A pallet trolley has a frame of level beams on four legs, and this is the beam along each side. It fits between the front and rear beams, which are 100 mm wide, 50 mm high and 610 mm apart face to face, flush with them above and below. It carries half of a 350 kg pallet load, through corner guides that lie on top. Each guide is held by two M6 screws from above. From the beam's middle, they are at 242 mm along and 8 mm outward, and at 288 mm along and 38 mm inward, the same toward both ends. Two cross members meet the inner side at 155 mm either way. The trolley works in dry halls; 300 beams a year.

Taking the same 100 × 50 mm section as its neighbours makes the top flush and gives square butt joints. I use hollow section with a 3 mm wall in mild steel, sawn to 610 mm and welded.

The guides stand near the ends, but even if the whole 1,715 N stood at mid-span, the bending would be 1,715 × 610 / 4 = 262 Nm. Over 14,400 mm³ that is 18 MPa.

A 3 mm wall is too thin to hold an M6 thread that is loosened and tightened, and nobody can reach inside with a nut. So the top gets four 9 mm holes for rivet nuts, countersunk to 10 mm so that their heads lie flush under the guides. The inward holes end 43 mm from the centre line, still on the flat, which runs to 44 mm before the corner's radius.

The model, in CadQuery:

```python
"""Side beam. The origin is the middle of one end; z runs along the beam, y is up and x points outward."""

import cadquery as cq

SIDES = (-1, 1)
TROLLEY_W = 1060
TROLLEY_L = 810
LEG = 100
BEAM_H = 50
TUBE_T = 3
LEG_X = (TROLLEY_W - LEG) / 2
PALLET = (1200, 800)
GUIDE_SCREWS = [(112, 158), (158, 112)]
RIVET_NUT_D = 9
RIGHT = (1, 0, 0)
UP = (0, 1, 0)


def tube(w, h, wall, length):
    """Hollow section to EN 10219, along z."""
    outer = cq.Workplane("XY").rect(w, h).extrude(length).edges("|Z").fillet(2 * wall)
    inner = cq.Workplane("XY").rect(w - 2 * wall, h - 2 * wall).extrude(length).edges("|Z").fillet(wall)
    return outer.cut(inner)


GUIDE_HOLES_ALONG = [(PALLET[0] / 2 - u - LEG_X, PALLET[1] / 2 - v) for u, v in GUIDE_SCREWS]
SIDE_BEAM_L = TROLLEY_L - 2 * LEG
TOP = cq.Plane(origin=(0, BEAM_H / 2, SIDE_BEAM_L / 2), xDir=RIGHT, normal=UP)  # middle of the top face

result = (
    tube(LEG, BEAM_H, TUBE_T, SIDE_BEAM_L)
    .copyWorkplane(cq.Workplane(TOP))
    .pushPoints([(x, side * y) for x, y in GUIDE_HOLES_ALONG for side in SIDES])
    .cskHole(RIVET_NUT_D, RIVET_NUT_D + 1, 90, depth=TUBE_T)
)
```
